Hold the free end of a robot's brush roller so that the owner can drop the roller out downward, with its bearing, and wash it.

Datum is the inner face of the housing's end wall, taken at the wall's lower edge, and the roller's axis; positive is toward the roller. The wall is 2 mm thick and leans 0.6° toward the roller as it rises, so that its inner face stands at +0.15 on the axis and at +0.24 9 mm above it. It has a slot 14.1 mm wide, round at the top and open below. A removable guard closes the slot from beneath with a 14 mm curve. The surrounding bay begins at −3.5. The roller's end face turns at +3. From it a 3 mm pin reaches to −1.2, carrying a 683 ball bearing, 7 mm outside and 3 wide, from −0.8 to 2.2.

Speed is 1,240 rpm, and a jam brings 11 N. Hair and dust are everywhere. We build 200,000 a year.

The cap has to slide into a slot, stay put along the axis and keep dirt off the bearing's outer side. A stub 14 mm across fits the slot with 0.1 mm to spare. An 18 mm flange begins at +0.3, which leaves 0.06 mm to the leaning wall at the flange's top. It stops the cap from moving outward, and it still clears the roller by 0.8.

The bearing presses into a 6.94 mm seat, 3 deep. Behind it a recess of 5.2 mm leaves the inner ring and the pin's end free, so only the outer ring touches. The end is closed, 1.4 mm thick, against hair.

A jam loads the seat with 11 / (7 × 3) = 0.5 MPa, so plain ABS is enough. It is injection moulded and parted at the flange, with a slight taper on the stub.

CAD program (CadQuery, mm):

```python
"""Bearing cap, drawn along z with the roller toward +z. The brief's datum lies at z = -97 (wall), not at the origin."""

import cadquery as cq

WALL = 2  # the robot's mouldings
TUNNEL_X = (-99, 66)

wall = TUNNEL_X[0] + WALL
cap = (
    cq.Workplane("XZ")
    .polyline([
        (0, wall - 3.2), (6.96, wall - 3.2), (7, wall + 0.3), (9, wall + 0.3), (8.95, wall + 2.2),
        (3.47, wall + 2.2), (3.47, wall - 0.8), (2.6, wall - 0.8), (2.6, wall - 1.8), (0, wall - 1.8),
    ])
    .close()
    .revolve(360, (0, 0, 0), (0, 1, 0))
)

result = cap
```
